- Sits at each end of a field robot's toolbar and carries one pivot of the frame that lifts the row tools.
- Datum: centre of the toolbar's end; x forward, z up. The toolbar is a square tube of 60 mm with 3 mm walls.
- Pivot axis: x −10, z −80, parallel to the toolbar. The two pivots of a toolbar, 1.4 m apart, must be in line.
- The pivot is a 12 mm shoulder screw with M10 thread, put in from outside, with a thin nut behind.
- The lifting frame's arm is 8 mm thick and turns 54° on the screw. It runs 1.5 mm outside this part at one end and 6.5 mm at the other.
- Load: 2 kN at the pivot in any direction across its axis.
- Rain and soil; the tube should be closed.
- Required: 600 a year.

One plate can close the tube and reach down to the pivot, so I use flat 8 mm 304, laser-cut and welded on. Its top matches the 60 mm tube, and its lower end is rounded by 20 mm near the pivot.

The arm's middle runs up to 10.5 mm outside the plate, or 14.5 mm from the plate's middle. There 2 kN bends the plate with 29 N m. Beside the pivot hole about 37 mm of width is left, which gives 74 MPa.

The 8 mm also hold the M10 thread, and the thin nut behind locks the screw. Welding would pull two finished holes out of line over 1.4 m. The hole is therefore drilled and tapped after welding, in line with the far one.

The part in FreeCAD (millimetres):

```python
"""Toolbar end. The origin lies in the middle of the plate's thickness, 4 mm outside the tube's end."""

import FreeCAD as App
import Part
from FreeCAD import Vector

BAR_X = 1640
BAR_Z = 400
BAR_W = 60
LIFT_AXIS = (1630, 320)
Y = Vector(0, 1, 0)


def pad(points, y, length):
    """Extrudes the corners (x, z, radius) from y along the Y axis, each rounded by its radius."""
    ps = [Vector(p[0], y, p[1]) for p in points]
    solid = Part.Face(Part.makePolygon(ps + ps[:1])).extrude(Y * length)
    for p, (_, _, r) in zip(ps, points):
        middle = p + Y * (length / 2)
        edges = [e for e in solid.Edges if e.CenterOfMass.distanceToPoint(middle) < 1e-3]
        solid = solid.makeFillet(r, edges)
    return solid


x, z, h = LIFT_AXIS[0] - BAR_X, LIFT_AXIS[1] - BAR_Z, BAR_W / 2
part = pad([(-h, h, 4.5), (-h, z - 20, 20), (x + 20, z - 20, 20), (h, -h - 10, 10), (h, h, 4.5)], -4, 8)
part = part.cut(Part.makeCylinder(10 / 2, 8, Vector(x, -4, z), Y))

result = part
Part.show(result)
```
